Two of these half-rings, put together round a 66 mm drum, form one fixed row of vanes in a turbomolecular pump, so 2,000 are needed a year. From the face the row rests on (0), the rotor blades below end at -1 mm and those above begin at +6 mm; they lean at 24° and 28°, reach 156 mm diameter from roots at 100 and 92 mm, and turn anticlockwise seen from above at 48,000 rpm. Spacer rings clamp the row from both sides between 158 and 163.9 mm diameter, inside a 164 mm skirt, and the vanes must pass gas molecules downward in high vacuum without touching the rotor.

The vanes carry almost no load, so the part can be thin sheet. At 2,000 a year, with sister rows to share the work, a progressive die beats milling: it slits round each vane in 0.8 mm stainless 304 and tilts it out of the plane.

- Each half has 23 vanes at a 7.5° pitch, tilted 28° against the rotor's lean. Spokes 1.5 mm wide stay flat between them.
- The vanes run from 46 to 77.5 mm radius, opposite the blades above. Their tips rise to 4.7 mm, which leaves about 1.3 mm to the next row; below there is 1 mm.
- Slits 1 mm wide at both ends let each vane bend without dragging the rims.
- The outer rim stays flat out to 163.6 mm diameter, so the spacers pinch 2.8 mm of it.
- The bore is 71 mm, 2.5 mm clear of the drum. The halves stop 0.2 mm apart, so they never push each other out of place.

The model, in CadQuery:

```python
"""Stator half C."""

from math import radians, tan
import cadquery as cq

DRUM_D = 66
STATORS = {"A": (5, 16, 54), "B": (6, 22, 50), "C": (7, 28, 46), "D": (8, 36, 42), "E": (9, 44, 39)}  # room, angle, root radius
STATOR_T, VANES, VANE_TIP, SPOKE, SLIT, RELIEF, VANE_START, BEND_K = 0.8, 48, 77.5, 1.5, 1, 0.25, 11, 0.38
NEST_D = 164
STATOR_D, STATOR_BORE, SPLIT_GAP = NEST_D - 0.4, DRUM_D + 5, 0.2


def vane_chord(r):
    """The width of sheet between two spokes, at r along a vane's hinge."""
    return r * tan(radians(360 / VANES)) - SPOKE


VANE_ANGLES = [VANE_START + i * 360 / VANES for i in range(VANES // 2 - 1)]


def make_stator_half(kind):
    _, angle, root = STATORS[kind]
    bend = radians(angle) * STATOR_T * (1 + BEND_K)
    leaf = (
        cq.Workplane("XY")
        .polyline([(root, 0), (root, bend - vane_chord(root)), (VANE_TIP, bend - vane_chord(VANE_TIP)), (VANE_TIP, 0)])
        .close()
        .extrude(STATOR_T)
        .rotate((0, 0, 2 * STATOR_T), (-1, 0, 2 * STATOR_T), angle)
    )
    vane = (
        cq.Workplane("XZ")
        .moveTo(root, 0)
        .rect(VANE_TIP - root, STATOR_T, centered=False)
        .revolve(angle, (0, 2 * STATOR_T), (-1, 2 * STATOR_T))
        .union(leaf)
    )
    window = (
        cq.Workplane("XY")
        .polyline([
            (root, 0),
            (root, RELIEF),
            (root - SLIT, RELIEF),
            (root - SLIT, -vane_chord(root)),
            (root, -vane_chord(root)),
            (VANE_TIP, -vane_chord(VANE_TIP)),
            (VANE_TIP + SLIT, -vane_chord(VANE_TIP)),
            (VANE_TIP + SLIT, RELIEF),
            (VANE_TIP, RELIEF),
            (VANE_TIP, 0),
        ])
        .close()
        .extrude(STATOR_T)
    )
    half = (
        cq.Workplane("XY")
        .circle(STATOR_D / 2)
        .circle(STATOR_BORE / 2)
        .extrude(STATOR_T)
        .intersect(
            cq.Workplane("XY", origin=(0, SPLIT_GAP / 2, 0))
            .box(NEST_D, NEST_D, STATOR_T, centered=(True, False, False))
        )
    )
    for a in VANE_ANGLES:
        half = half.cut(window.rotate((0, 0, 0), (0, 0, 1), a))
        half = half.union(vane.rotate((0, 0, 0), (0, 0, 1), a))
    return half


result = make_stator_half("C")
```
